Design the rigid centre of a robot vacuum's drive wheel. A soft TPE tyre, 65 mm across and 18 mm wide, is moulded over it afterwards and needs about 7 mm of depth. It must not creep round or sideways.

Positions are along the axle from the wheel's mid-plane, inboard negative. The steel axle is 4.97 mm thick up to a shoulder at −1.5, then 3.97 mm to its end at +7.7, with a knurl rising to 4.25 mm between 0 and +6.9. The gear case reaches into the wheel from inboard: a 14 mm boss round the axle, up to −3.8, and a 5.2 mm boss 13.8 mm off the axis, up to −5.3. Hair should find no open way to the axle.

The wheel carries 10 N in use, 100 N if someone steps on the robot, and 0.25 N m at most. 120,000 a year.

ABS suits both jobs: a TPE grade for it bonds to the rim, and it is stiff enough to hold a press fit. The rim is 51 mm across. A bead in its middle, 2 mm wide and 1.3 mm high, keys the tyre sideways and hides the parting line and gate.

The gear case fills the inboard side, so the disc lies outboard, 2.8 mm thick, and the rim reaches back over the case's boss as a hair guard. A 9.4 mm hub runs inboard to −3.6, which leaves 0.2 mm to that boss.

The bore has two steps. Its 5.03 mm mouth guides the thick part of the axle, and a 3.91 mm bore takes the knurl, which bites in and carries the torque. The axle's shoulder sets the depth. Six ribs, 1.4 mm thick, tie hub, disc and rim together. They stop at −1.6, clear of the case's smaller boss.

The part in OpenSCAD (millimetres):

```openscad
// Wheel.

$fn = 96;

FINE = 0.6;  // draft of ribs, bosses and deep walls
WHEEL_W = 18;
WHEEL_X = 115;
RIM_R = 25.5;
CASE_X = 93.5;
AXLE_D = 4.97;
AXLE_END = 3.97;
WHEEL_SEAT = 20;
BUSH = [4, 8, 4];
BUSH_SEATS = [-3, 12.5];

half = WHEEL_W / 2;
hub_face = CASE_X + BUSH_SEATS[1] + BUSH[2] + 1.4 - WHEEL_X;
wide = AXLE_D / 2 + 0.03;
tight = AXLE_END / 2 - 0.03;
seat = CASE_X + WHEEL_SEAT - WHEEL_X;

// The outside of the wheel's rim as (r, z), with the bead that keys the tyre.
rim_profile = [
    [RIM_R - 0.15, -half],
    [RIM_R, -1.2],
    [RIM_R + 1.3, -1],
    [RIM_R + 1.3, 1],
    [RIM_R, 1.2],
    [RIM_R - 0.15, half]
];

// A profile in (r, z) revolved about z.
module turned(corners) {
    rotate_extrude() polygon(corners);
}

// A round boss of diameter d at z0, narrowing down to z1.
module peg(d, z0, z1, draft = 0) {
    high = z0 - z1;
    translate([0, 0, z1])
        cylinder(h = high, r1 = d / 2 - high * tan(draft), r2 = d / 2);
}

// A radial rib from x0 to x1, narrowing on all sides from z0 down to z1.
module rib(x0, x1, width, z0, z1, draft = 0) {
    high = z0 - z1;
    length = x1 - x0;
    inset = 2 * high * tan(draft);
    translate([(x0 + x1) / 2, 0, z0])
        mirror([0, 0, 1])
            linear_extrude(height = high, scale = [1 - inset / length, 1 - inset / width])
                square([length, width], center = true);
}

difference() {
    union() {
        turned(concat(rim_profile, [
            [RIM_R - 3, half],
            [RIM_R - 4, half - 0.8],
            [0, half - 0.8],
            [0, half - 3.6],
            [RIM_R - 3, half - 3.6],
            [RIM_R - 2.7, -half]
        ]));
        peg(9.4, half - 2, hub_face, FINE);
        for (i = [0:5])
            rotate([0, 0, i * 60])
                rib(3.5, RIM_R - 1.5, 1.4, half - 2.5, hub_face + 2, FINE);
    }
    turned([
        [0, hub_face - 1],
        [wide + 0.4, hub_face - 1],
        [wide + 0.4, hub_face],
        [wide, hub_face + 0.4],
        [wide, seat],
        [tight + 0.1, seat],
        [tight, seat + 0.4],
        [tight, half],
        [0, half]
    ]);
}
```
